- A fitter moves a heating valve by hand with a 5 mm hexagon key. This part carries the key's torque down to a small gear inside the actuator.
- Datum: top of the bearing boss in the gear base, heights upward.
- Boss: 4 mm hole, 11 mm deep.
- Gear: 6 mm bore, 12.8 mm pitch diameter, from 0 to 6. It sits on a tolerance ring for a 5 mm seat, 6 mm long, which slips at 1.2 N m. Nothing else holds the gear down.
- Output wheel: axis 35.2 mm away, tip radius 29.6 mm, from 0 to 7.
- Cover: bore from 84.4 to 95.8, tapering from 9.47 to 9.25 mm. Its mouth flares at 30° a side to 11.2 mm. The cover is lowered over the part, whose top ends flush at 95.8.
- Water must not enter past the part (IP54).
- Yearly need: 3,000.

The key needs a socket 95.8 mm above the boss, and the ring limits the torque to 1.2 N m. I turn the shaft from 10 mm bright bar in stainless 303, since its top is exposed, and broach the socket.

The 10 mm body clears the output wheel's teeth by 0.6 mm. Its lower shoulder covers the gear's 6 mm bore and keeps the gear down. Its upper shoulder meets the cover's flared mouth after about 0.6 mm of lift, so the shaft needs no clip.

The torque's weakest section is the 5 mm seat: 16 × 1,200 / (π × 5³) = 49 N/mm². The teeth push sideways with 1,200 / 6.4 / cos 20° = 200 N, nearly all of it on the 3.96 mm foot. If the hole reacts halfway down the foot's 7 mm, the root bends at 200 × 3.5 / 6.1 = 115 N/mm², which is acceptable.

The 9 mm nose has a groove 7 mm across for a 1.5 mm O-ring, squeezed about 20%. The groove lies 1.5 mm below the socket's drilled end, so it does not thin the socket's wall.

The model, in build123d:

```python
"""Hand shaft. Takes a 5 mm hexagon key (ISO 2936) in its top end, which is flush with the top of the cover's bore."""

from build123d import *

TOWER_TOP = 99.5
PINION_W = 6
OUTPUT_Z = 4.5
SHAFT_D = 5
RUN = 0.04
HAND_D, HAND_NOSE_D, HAND_NOSE_L, HAND_FOOT_D, HAND_FOOT, HAND_PAD, SOCKET_AF, SOCKET_DEPTH = 10, 9, 11, 4, 7, 0.8, 5, 4
HAND_SEAL_DEPTH = 7.5
SMALL_SEAL_D = 7
SMALL_SEAL_W = 2


def outline(points):
    """A face through the corners (x, y), or (x, y, radius) where one is rounded."""
    with BuildSketch() as face:
        with BuildLine():
            Polyline([p[:2] for p in points], close=True)
        make_face()
        for x, y, radius in (p for p in points if len(p) == 3):
            fillet(face.vertices().sort_by_distance((x, y, 0))[0], radius)
    return face.sketch


def turned(points):
    """The solid of revolution about z of a profile (radius, z)."""
    with BuildPart() as part:
        with BuildSketch(Plane.XZ):
            add(outline(points))
        revolve(axis=Axis.Z)
    return part.part


HAND_L = TOWER_TOP + HAND_PAD - OUTPUT_Z
HAND_SEAL_Z = HAND_L - HAND_SEAL_DEPTH


def seal_groove(z):
    return make_ring(SMALL_SEAL_D, 2 * SMALL_SEAL_D, SMALL_SEAL_W).moved(Pos(0, 0, z - SMALL_SEAL_W / 2))


def make_ring(bore, outside, height):
    return turned([(bore / 2, 0), (outside / 2, 0), (outside / 2, height), (bore / 2, height)])


foot, seat, r, nose = (HAND_FOOT_D - RUN) / 2, SHAFT_D / 2, HAND_D / 2, HAND_NOSE_D / 2
with BuildPart() as shaft:
    add(turned([(0, -HAND_FOOT), (foot - 0.4, -HAND_FOOT), (foot, 0.4 - HAND_FOOT), (foot, 0), (seat, 0), (seat, PINION_W), (r, PINION_W),
                (r, HAND_L - HAND_NOSE_L), (nose, HAND_L - HAND_NOSE_L), (nose, HAND_L - 0.3), (nose - 0.3, HAND_L), (0, HAND_L)]))
    with BuildSketch(Plane.XY.offset(HAND_L)):
        RegularPolygon(SOCKET_AF / 2 + 0.03, 6, major_radius=False)
    extrude(amount=-SOCKET_DEPTH, mode=Mode.SUBTRACT)
    with Locations((0, 0, HAND_L)):
        Hole(SOCKET_AF / 2, SOCKET_DEPTH + 1)
    add(seal_groove(HAND_SEAL_Z), mode=Mode.SUBTRACT)

result = shaft.part
```
